Two of these pins, 77.7 mm apart, turn a robot's tool into line and carry its torque: 13.1 kN sideways on each at the peak, 2 mm above the floor of an aluminium housing (7075, yield 503 MPa). An 8 mm bush in the tool slides over the pin and must bear on it only within 4 mm of that floor. The pin must lead the tool in from about 45 mm above the floor. Below the floor the housing is solid to −17.1 mm; from there to the robot's plate at −21.1 a cover leaves an opening 14.6 mm across. Worn pins are replaced on a workshop press. With 400 changers a year, 800 pins are needed.

Bending beside the floor decides the steel. The load acts 3.5 mm above the foot: 13,089 × 3.5 / 50.1 = 915 MPa before the notch effect. O1 at 56 HRC bears that and keeps some toughness. A 1 mm fillet eases the step to the foot.

Below the floor the pin grows to a 14 mm foot, 19.5 long, which starts 1.5 mm down and spreads the load in the aluminium. It has 0.025 mm of press and goes in from behind, so a pull on the tool cannot draw it out, and a press can drive it back.

Only the lowest 4 mm above the floor is ground to 7.99; above it the pin is 7.9, so the bush cannot bear higher up, where the lever is longer. A 9.5 mm taper down to 3.2 catches a misplaced tool. The pin is turned, hardened, then ground on foot and stem in one holding.

CAD program (CadQuery, mm):

```python
"""Guide pin, standing on its foot: z = 0 is the foot's back end, and the housing's floor lies at z = 21.

The constants that end in _Z count from the housing's rim, 31.2 above the floor.
"""

import math
import cadquery as cq

EDGE = 0.3  # broken edges
LEAD = 0.5  # lead-in chamfers
BODY_L = 52.3
FLOOR_Z = -31.2
FOOT_PRESS = 0.025
GUIDE_D, GUIDE_TIP_D, GUIDE_TIP_Z, GUIDE_CONE_L = 8, 3.2, 14.4, 9.5
GUIDE_BAND, GUIDE_BAND_D, GUIDE_RELIEF = 4, GUIDE_D - 0.01, 0.1  # the tool half's bush bears only on this band of 8 g6 above the floor
FOOT_D, FOOT_Z, FOOT_FILLET = 14, FLOOR_Z - 1.5, 1  # a thick foot under the floor spreads the torque in the aluminium
FOOT_BACK_Z = 0.1 - BODY_L  # the robot's plate backs it; it is driven out through the cover's opening, with the cover in place
FOOT_L = FOOT_Z - FOOT_BACK_Z
GUIDE_L = GUIDE_TIP_Z - FOOT_BACK_Z
BAND_TOP = FLOOR_Z + GUIDE_BAND - FOOT_BACK_Z
GUIDE_LINE = [
    (GUIDE_TIP_D, GUIDE_L), (GUIDE_D - GUIDE_RELIEF, GUIDE_L - GUIDE_CONE_L), (GUIDE_D - GUIDE_RELIEF, BAND_TOP + 2 * LEAD), (GUIDE_BAND_D, BAND_TOP),
    (GUIDE_BAND_D, FOOT_L), (FOOT_D + FOOT_PRESS - 2 * EDGE, FOOT_L), (FOOT_D + FOOT_PRESS, FOOT_L - LEAD),
    (FOOT_D + FOOT_PRESS, LEAD), (FOOT_D + FOOT_PRESS - 2 * LEAD, 0)]


def half_section(outline):
    """The half section of a turned piece."""
    return cq.Workplane("XZ").polyline([(d / 2, z) for d, z in outline]).close()


def circles(body, corners):
    """The edges that these corners of a turned outline make."""
    return body.edges("%CIRCLE").filter(
        lambda edge: any(math.dist((2 * edge.radius(), edge.Center().z), corner) < 0.01 for corner in corners))


pin = half_section([(0, GUIDE_L)] + GUIDE_LINE + [(0, 0)]).revolve(360, (0, 0, 0), (0, 1, 0))
pin = circles(pin, [(GUIDE_BAND_D, FOOT_L)]).fillet(FOOT_FILLET)

result = pin
```
